A levelling plate on a robot's elbow turns on this fixed pivot. The pivot screws to an iron web that has a Ø50 bore, 9 mm deep, and six M10 threads on Ø120. Measured outward from the web's face, two 32010 tapered roller bearings (50 × 80 × 20) have their outer cone faces at 145 and 205 mm, a self-locking KM9 nut (M45×1.5) sets them from the free end, and a 60 × 80 × 8 lip seal runs from 131 to 139 mm. One rod loads the plate with up to 7 kN at -25 mm and another with up to 5 kN at 220 mm, in changing directions. The plate swings slowly, in a dusty hall; 120 pivots are needed a year.

The worst bending is where the journal begins, 145 mm out. With both rods adding up it is 7 × 170 + 5 × 75 = 1,565 N m. On a Ø50 journal that is about 128 MPa, which calls for a strong steel: 42CrMo4 bar, bought hardened and tempered. A sharp corner between the Ø60 land and the journal could start a crack under the changing loads, and even a radius of 0.4 mm would leave a peak of about 2.8 × 128 = 358 MPa, over the 0.4 × 800 = 320 MPa or so that a bar of this size endures. The corner therefore has a radius of 1 mm, the most that a 32010 clears, ground in with the journal. The peak is then about 2.3 × 128 = 294 MPa.

Everything but the screw holes is round about one axis, so the part is turned. The bearing journal and the Ø60 seal land are then ground. A jig guides the six holes, and blackening protects the rest.

A Ø150 × 18 flange spreads the moment over the screw circle, and an 8 mm spigot centres it. The neck is Ø76, thicker than the journal because nothing limits it there. The journal ends 5 mm short of the outer cone's face, so the nut presses on the bearing and not on the shaft's shoulder.

The part in OpenSCAD (millimetres):

```openscad
// Elbow stub.

$fn = 192;

CLEAR_M10 = 11;  // ISO 273 medium

// elbow reducer
gap = 230;  // from the motor's flange to the case's
face = 85;  // the output
web = 30;  // of the link that its screws hold

TAPER_BEARING = [50, 80, 20];
SEAL_LAND = 60;
ELBOW_MOTOR_Y = -125;
ELBOW_WEB = ELBOW_MOTOR_Y + gap + face + web;
STUB_HOLES = [120, 6];  // circle, count
STUB_PILOT = [50, 8];
PLATE_SHOULDER = [385, 405];

JOURNAL_R = TAPER_BEARING[0] / 2;
STUB_FLANGE = [150, 18];
CONE_FACES = [PLATE_SHOULDER[0] - TAPER_BEARING[2], PLATE_SHOULDER[1] + TAPER_BEARING[2]];
STUB_LAND = CONE_FACES[0] - ELBOW_WEB;
STUB_THREAD = CONE_FACES[1] - ELBOW_WEB - 3;
STUB_END = STUB_THREAD + 17;
STUB_THREAD_D = 45;  // M45x1.5, for lock nut KM9
JOURNAL_ROOT = 1;  // radius where the journal meets the seal land, the most that a 32010 clears

eps = 0.01;

// The two points of a lead-in at the end of a shaft (way 1: its upper end, -1: its lower end).
function eased(d, z, way) =
    way > 0 ? [[d / 2, z - 1], [d / 2 - 1, z]]
            : [[d / 2 - 1, z], [d / 2, z + 1]];

// The hollow corner between a shaft of radius r and the shoulder below it at z.
function root(r, z, radius, steps = 16) =
    [for (k = [0 : steps])
        let (a = 270 - 90 * k / steps)
        [r + radius + radius * cos(a), z + radius + radius * sin(a)]];

STUB_SECTION = [
    [0, -STUB_PILOT[1]],
    each eased(STUB_PILOT[0] - 0.04, -STUB_PILOT[1], -1),
    [STUB_PILOT[0] / 2 - 0.02, 0],
    [STUB_FLANGE[0] / 2, 0],
    each eased(STUB_FLANGE[0], STUB_FLANGE[1], 1),
    [44, STUB_FLANGE[1]],
    [38, STUB_FLANGE[1] + 6],
    [38, STUB_LAND - 28],
    [SEAL_LAND / 2, STUB_LAND - 18],
    each eased(SEAL_LAND, STUB_LAND, 1),
    each root(JOURNAL_R, STUB_LAND, JOURNAL_ROOT),
    each eased(2 * JOURNAL_R, STUB_THREAD - 2, 1),
    [STUB_THREAD_D / 2, STUB_THREAD - 2],
    each eased(STUB_THREAD_D, STUB_END, 1),
    [0, STUB_END]
];

module stub_bolts() {
    for (k = [0 : STUB_HOLES[1] - 1])
        rotate([0, 0, 360 * k / STUB_HOLES[1]])
            translate([STUB_HOLES[0] / 2, 0, -eps])
                cylinder(d = CLEAR_M10, h = STUB_FLANGE[1] + 2 * eps);
}

difference() {
    rotate_extrude()
        polygon(STUB_SECTION);
    stub_bolts();
}
```
